Between a fixed steel plate and a spring-loaded armature, this disc holds a robot axis when the power is off: 600 N must give at least 10 Nm. It is carried by a steel core 2.5 mm thick and 66 mm across, with eight 8 mm scallops in its rim; housing posts begin 36.4 mm from the axis, and the disc with its core may be 5 mm thick. Its thickness helps to set an air gap of 0.2 mm, and 4,000 discs are needed a year.

The torque comes from radius, so the friction ring goes as far out as the posts allow: 70 mm outside and about 52 mm inside. Its mean radius is 30.7 mm, and two faces with a friction of 0.35 hold 600 × 2 × 0.35 × 0.0307 = 12.9 Nm. A ring that reached further in would have a smaller mean radius and hold less. Pressure is 600 N on about 1,700 mm², or 0.35 MPa.

A phenolic friction compound is pressed round the core in a heated mould. It fills the scallops and wraps the rim with 2 mm, so the two linings are one piece and can't turn on the steel. Each lining is 1 mm thick, for 4.5 mm in all. Both faces are pressed with 0.3 mm to spare and then turned, since moulding alone wouldn't hold the thickness that the gap needs.

CAD program (FreeCAD, mm):

```python
"""Friction disc."""

import math
import FreeCAD as App
import Part
from FreeCAD import Vector

DISC_D, LINING_BORE, LINING_T, DISC_STOCK = 70, 52, 1, 0.3
DISC_CORE_D, DISC_CORE_T, SCALLOPS, SCALLOP_D = 66, 2.5, 8, 8
DISC_T = DISC_CORE_T + 2 * LINING_T
SPLINE_MODULE = 1
SPLINE_TEETH = 34
SPLINE_ROOM = 0.2


def slope(angle):
    return math.tan(math.radians(angle))


def half_section(points):
    """A face of (radius, z) points, to be revolved about Z."""
    corners = [Vector(r, 0, z) for r, z in points]
    return Part.Face(Part.makePolygon(corners + corners[:1]))


SPLINE_BORE = SPLINE_MODULE * (SPLINE_TEETH - 2) + SPLINE_ROOM


def disc_core_plan(bore):
    """The scallops in the rim key the friction compound."""
    rim_r, scallop_r, fillet_r = DISC_CORE_D / 2, SCALLOP_D / 2, 1

    # Centre of the fillet between the rim and the scallop on +x
    to_fillet, reach = rim_r - fillet_r, scallop_r + fillet_r
    angle = math.acos((to_fillet**2 + rim_r**2 - reach**2) / (2 * to_fillet * rim_r))
    direction = Vector(math.cos(angle), math.sin(angle), 0)
    centre = direction * to_fillet
    scallop = Vector(rim_r, 0, 0)

    # Ends and middle of the fillet
    on_rim = direction * rim_r
    on_scallop = scallop + (centre - scallop) * (scallop_r / reach)
    middle = centre + (on_rim + on_scallop - centre * 2).normalize() * fillet_r

    def below(p):
        return Vector(p.x, -p.y, 0)

    def on_circle(a):
        return Vector(rim_r * math.cos(a), rim_r * math.sin(a), 0)

    pitch = 2 * math.pi / SCALLOPS
    arcs = [
        Part.Arc(below(on_rim), below(middle), below(on_scallop)).toShape(),
        Part.Arc(below(on_scallop), Vector(rim_r - scallop_r, 0, 0), on_scallop).toShape(),
        Part.Arc(on_scallop, middle, on_rim).toShape(),
        Part.Arc(on_rim, on_circle(pitch / 2), on_circle(pitch - angle)).toShape(),
    ]
    edges = [arc.rotated(Vector(0, 0, 0), Vector(0, 0, 1), i * 360 / SCALLOPS)
             for i in range(SCALLOPS) for arc in arcs]
    plan = Part.Face(Part.Wire(edges))
    return plan.cut(Part.Face(Part.Wire(Part.makeCircle(bore / 2))))


def disc_pressing():
    """The friction disc as it leaves the mould, with stock on both linings and room for its core."""
    s, bore = DISC_STOCK, LINING_BORE / 2
    section = half_section([(bore, LINING_T), (bore + s, -s), (DISC_D / 2 - DISC_T * slope(2), -s), (DISC_D / 2, DISC_T + s),
                            (bore + s, DISC_T + s), (bore, DISC_T - LINING_T)])
    pressing = section.revolve(Vector(0, 0, 0), Vector(0, 0, 1), 360)
    core = disc_core_plan(SPLINE_BORE).translated(Vector(0, 0, LINING_T)).extrude(Vector(0, 0, DISC_CORE_T))
    return pressing.cut(core)


disc = disc_pressing().common(Part.makeCylinder(DISC_D, DISC_T))

result = disc
Part.show(result)
```
